At the tail of a quadcopter, one piece has to carry all the aerials and survive drops. It is held by two upright spacers 35 mm apart, 26 mm long between two plates, with knurled ends 6 mm across and 6 mm long. It takes an 18 x 18 x 6 mm satellite receiver that should face the sky at 30 degrees or more nose down, an SMA bulkhead socket with an 8 mm hexagon, two thin receiver aerials, and a T aerial with 4 mm legs. The plates end 4.7 mm behind the spacers' axes. Behind the plates it may rise above them, but it must stay within 30 mm of the centreline to clear the propellers. Students fit everything by hand; 1,000 a year.

Everything here should go in by hand and give in a drop, so the mount is one TPU moulding. The slanted aerial tubes are drilled afterwards.

Two sleeves with 5.85 mm bores stretch over the 6 mm spacers and need no screws. Between them a hood with 3 mm walls has its back sloped at 45°, so at 30° nose down the receiver lies 15° from level. The receiver slides under two lips 1.2 mm thick, which flex, and drops behind an upper wall that squeezes it by 0.5 mm.

Below it, a hexagonal pocket 8.3 mm across flats keeps the SMA socket from turning, and the 2.2 mm wall there leaves thread for its nut. The T aerial's legs snap through a 2.8 mm slit into a 3.8 mm bore. Two tubes with 3 mm bores spread the receiver aerials, and their ends stay about 23 mm from the centreline.

The part in CadQuery (millimetres):

```python
"""Tail mount. Sleeves for the tail standoffs, a GPS cradle, an SMA socket's seat, two aerial tubes and a clip for a T aerial.

The origin is midway between the two standoffs, on the lower plate: x to the right, y to the nose, z up.
Only TAIL_POST is measured from the middle of the frame.
"""

import math
import cadquery as cq

ARM_T = 7
PLATE_T = 2
BAY = 35  # belly plate to top plate
DECK_TOP = ARM_T + PLATE_T
DECK_BAY = BAY - DECK_TOP
TAIL_POST = (17.5, -98)
POST_D = 6
SLEEVE_D = 9.2
SLEEVE_GRIP = 0.15  # the sleeves stretch this much over the two knurled ends of a standoff: up to about 55 N each to push on
SLEEVE_BORE = POST_D - SLEEVE_GRIP
SLEEVE_PLAY, SLEEVE_LEAD = 0.2, 0.5
MOUNT_W, MOUNT_L, MOUNT_CORNER, MOUNT_WALL = 33.4, 37.2, 9, 3
MOUNT_H = DECK_BAY - SLEEVE_PLAY
SLOPE, SLOPE_AT = 45, (-24, 25.4)  # the slanted back; places on it run uphill from here
CRADLE_W, CRADLE_DEPTH, CRADLE_FROM, CRADLE_TO, CRADLE_WALL = 25.2, 10.3, -6, 17, 1.7
CRADLE_THROAT, CRADLE_THROAT_R, CRADLE_NOTCH = 13, 2, (8, 6)
LIP_END, LIP_T, LIP_R = 7, 1.2, 1.5
POCKET_W, POCKET_FROM, POCKET_TO = CRADLE_W - 2 * CRADLE_WALL, CRADLE_FROM + CRADLE_WALL, CRADLE_TO - CRADLE_WALL
RECEIVER, RECEIVER_GRIP = 18, 0.5  # the cradle's upper wall squeezes the receiver against two stops under the lips
GUIDE_PLAY, GUIDE_L, GUIDE_RAMP = 0.2, 1.5, 3.5  # guides beside the stops centre it
LIP_LEAD, WALL_LEAD = 0.6, 0.8  # lead-ins under the lips and on the upper wall
SMA_AT, SMA_D, SMA_BOSS_D, SMA_BOSS_H, SMA_BOSS_R = -11.7, 6.5, 10.5, 1.2, 0.8  # standard SMA bulkhead socket
SMA_FLATS, SMA_PANEL = 8.3, 2.2  # a pocket keeps its 8 mm hexagon from turning and leaves thread for nut and aerial
SIDE_WINDOW = [(-9.6, 5, 1.3), (-9.6, 18.5, 1.3), (-20, 5, 1.3)]
SCALLOP_AT, SCALLOP_R = (12.4, 13), 12  # eases the sleeve over its standoff
TUBE_END, TUBE_WAY, TUBE_D, TUBE_BORE, TUBE_L = (20.4, -11.2, 27.4), (0.45, -0.5, 0.74), 6.3, 3, 13
TUBE_MOUTH_AT, TUBE_MOUTH_D, TUBE_MOUTH_DEPTH = (-5.8, 19.2), 3.4, 1.3  # blunts the bore's inner mouth
CLIP_AT, CLIP_D, CLIP_W, CLIP_FOOT, CLIP_FOOT_R = (-31.4, 5.3), 8, 34.2, 6.6, 0.5
CLIP_BORE, CLIP_SLIT, CLIP_MOUTH, CLIP_LEAD = 3.8, 2.8, 4.2, 2.6  # the 4 mm legs of a T aerial snap in from below and are gripped
LEAD_ARCH_R = 4.8


def tangent(row, following):
    """The ends of the line from one arc to the next."""
    (x0, y0, r0), (x1, y1, r1) = row, following
    heading = math.atan2(y1 - y0, x1 - x0) - math.asin((r1 - r0) / math.hypot(x1 - x0, y1 - y0))
    out_x, out_y = math.sin(heading), -math.cos(heading)
    return (x0 + out_x * r0, y0 + out_y * r0), (x1 + out_x * r1, y1 + out_y * r1)


def outline(plane, rows):
    """The wire around a ring of arcs and their tangents."""
    tangents = [tangent(*pair) for pair in zip(rows, rows[1:] + rows[:1])]
    wire = plane.moveTo(*tangents[0][0])
    for (_, arrive), (leave, _) in zip(tangents, tangents[1:] + tangents[:1]):
        wire = wire.lineTo(*arrive).tangentArcPoint(leave, relative=False)
    return wire.close()


def symmetric(half):
    """The rows of a right half, with those of the left."""
    return half + [(-x, y, r) for x, y, r in reversed(half) if x]


def flanks(half):
    """The corners of a polygon's right half, with those of the left."""
    return half + [(-x, y) for x, y in reversed(half)]


def both(*places):
    """Each place on the right, and its twin on the left."""
    return [(side * x, y) for x, y in places for side in (1, -1)]


def sleeve_bore(height):
    """The hole of a sleeve, with a lead-in at its foot."""
    r = SLEEVE_BORE / 2
    return (
        cq.Workplane("XZ")
        .polyline([(0, 0), (r + SLEEVE_LEAD, 0), (r, 2 * SLEEVE_LEAD), (r, height), (0, height)])
        .close()
        .revolve(360, (0, 0), (0, 1))
    )


def back(offset=0):
    """A workplane on the slanted back, or parallel to it."""
    return cq.Workplane(BACK).workplane(offset=offset)


def slab(width, low, high, depth):
    """A block sunk into the slanted back, between two places on it."""
    return back().center(0, (low + high) / 2).rect(width, high - low).extrude(-depth)


def above(plane):
    """A block that covers all above a workplane."""
    return plane.rect(200, 200).extrude(100)


def hood(width, length, corner):
    """An upright block behind the standoffs, with its rear corners rounded."""
    return (
        cq.Workplane("XY", origin=(0, -length, 0))
        .box(width, length, MOUNT_H, centered=(True, False, False))
        .edges("|Z and <Y")
        .fillet(corner)
    )


BACK = cq.Plane(
    origin=(0, *SLOPE_AT),
    xDir=(1, 0, 0),
    normal=(0, -math.sin(math.radians(SLOPE)), math.cos(math.radians(SLOPE))),
)
TUBES = [
    cq.Plane(origin=(side * TUBE_END[0], *TUBE_END[1:]), normal=(side * TUBE_WAY[0], *TUBE_WAY[1:]))
    for side in (1, -1)
]

stop, guide = POCKET_TO - RECEIVER + RECEIVER_GRIP, (RECEIVER + GUIDE_PLAY) / 2
pocket = [(guide, stop), (guide, stop + GUIDE_L), (POCKET_W / 2, stop + GUIDE_L + GUIDE_RAMP), (POCKET_W / 2, POCKET_TO)]
slit = [(CLIP_MOUTH / 2, -CLIP_AT[1]), (CLIP_SLIT / 2, CLIP_LEAD - CLIP_AT[1]), (CLIP_SLIT / 2, 0)]
bore = sleeve_bore(MOUNT_H)
room = hood(MOUNT_W - 2 * MOUNT_WALL, MOUNT_L - MOUNT_WALL, MOUNT_CORNER - MOUNT_WALL).cut(above(back(-MOUNT_WALL)))

# Hood, open below and toward the bay
part = hood(MOUNT_W, MOUNT_L, MOUNT_CORNER).cut(above(back()))
part = part.cut(outline(cq.Workplane("YZ"), SIDE_WINDOW).extrude(MOUNT_W, both=True))
clip = symmetric([(CLIP_FOOT / 2 - CLIP_FOOT_R, CLIP_FOOT_R - CLIP_AT[1], CLIP_FOOT_R), (0, 0, CLIP_D / 2)])
part = part.union(outline(cq.Workplane("YZ").center(*CLIP_AT), clip).extrude(CLIP_W / 2, both=True))
for tube in TUBES:
    part = part.union(cq.Workplane(tube).circle(TUBE_D / 2).extrude(-TUBE_L))
part = part.cut(room)

# Cradle
shoulders = slab(MOUNT_W - MOUNT_WALL, CRADLE_FROM, CRADLE_TO, CRADLE_DEPTH)
part = (
    part.union(slab(CRADLE_W, CRADLE_FROM, CRADLE_TO, CRADLE_DEPTH))
    .union(shoulders.cut(above(cq.Workplane("XY", origin=(0, 0, MOUNT_H)))))
    .cut(back(-LIP_T).polyline(flanks(pocket)).close().extrude(LIP_T + CRADLE_WALL - CRADLE_DEPTH))
)
throat = (
    back()
    .center(0, (POCKET_FROM + POCKET_TO) / 2)
    .rect(CRADLE_THROAT - 2 * CRADLE_THROAT_R, POCKET_TO - POCKET_FROM - 2 * CRADLE_THROAT_R)
    .offset2D(CRADLE_THROAT_R)
    .extrude(CRADLE_WALL - CRADLE_DEPTH)
)
part = part.cut(throat)

# Mouth: the walls step down from the lips' ends, and both lead the receiver in
mouth = (
    back()
    .moveTo(CRADLE_THROAT / 2, 0)
    .lineTo(CRADLE_THROAT / 2, LIP_END - LIP_R)
    .tangentArcPoint((CRADLE_THROAT / 2 + LIP_R, LIP_END), relative=False)
    .lineTo(CRADLE_W / 2, LIP_END)
    .lineTo(CRADLE_W / 2, CRADLE_TO)
    .lineTo(-CRADLE_W / 2, CRADLE_TO)
    .lineTo(-CRADLE_W / 2, LIP_END)
    .lineTo(-CRADLE_THROAT / 2 - LIP_R, LIP_END)
    .tangentArcPoint((-CRADLE_THROAT / 2, LIP_END - LIP_R), relative=False)
    .lineTo(-CRADLE_THROAT / 2, 0)
    .close()
    .extrude(-LIP_T)
)
leads = (
    cq.Workplane(cq.Plane(origin=back(-LIP_T).plane.origin, xDir=BACK.yDir, normal=BACK.xDir))
    .polyline([(LIP_END - 2 * LIP_LEAD, 0), (LIP_END, 0), (LIP_END, LIP_LEAD)])
    .close()
    .polyline([(POCKET_TO, 0), (POCKET_TO, -WALL_LEAD), (POCKET_TO + WALL_LEAD, 0)])
    .close()
    .extrude(POCKET_W / 2, both=True)
)
notch = slab(CRADLE_NOTCH[0], CRADLE_TO - CRADLE_NOTCH[1], CRADLE_TO, CRADLE_DEPTH)
part = part.cut(mouth).cut(leads).cut(notch)

# SMA seat
boss = (
    back()
    .center(0, SMA_AT)
    .circle(SMA_BOSS_D / 2)
    .extrude(SMA_BOSS_H)
    .faces(cq.selectors.DirectionMinMaxSelector(BACK.zDir))
    .edges()
    .fillet(SMA_BOSS_R)
)
part = (
    part.union(boss)
    .cut(back(SMA_BOSS_H).center(0, SMA_AT).circle(SMA_D / 2).extrude(-SMA_BOSS_H - 2 * MOUNT_WALL))
    .cut(
        back(SMA_BOSS_H - SMA_PANEL)
        .center(0, SMA_AT)
        .polygon(6, SMA_FLATS / math.cos(math.pi / 6))
        .extrude(-MOUNT_WALL)
    )
)

# Sleeves
sleeves = both((TAIL_POST[0], 0))
part = part.union(cq.Workplane("XY").pushPoints(sleeves).circle(SLEEVE_D / 2).extrude(MOUNT_H))
for x, y in sleeves:
    part = part.cut(bore.translate((x, y, 0)))

# Scallops, aerial clip and the ways for the leads
part = (
    part.cut(cq.Workplane("YZ").center(*SCALLOP_AT).circle(SCALLOP_R).extrude(MOUNT_W, both=True))
    .cut(cq.Workplane("YZ").center(*CLIP_AT).circle(CLIP_BORE / 2).extrude(MOUNT_W, both=True))
    .cut(cq.Workplane("YZ").center(*CLIP_AT).polyline(flanks(slit)).close().extrude(MOUNT_W, both=True))
    .cut(cq.Workplane("XZ").workplane(offset=MOUNT_L).circle(LEAD_ARCH_R).extrude(-2 * MOUNT_WALL))
    .cut(
        cq.Workplane("YZ")
        .center(*TUBE_MOUTH_AT)
        .circle(TUBE_MOUTH_D / 2)
        .extrude(MOUNT_W / 2 - MOUNT_WALL + TUBE_MOUTH_DEPTH, both=True)
    )
)
for tube in TUBES:
    part = part.cut(cq.Workplane(tube).circle(TUBE_BORE / 2).extrude(-2 * TUBE_L))

result = part
```
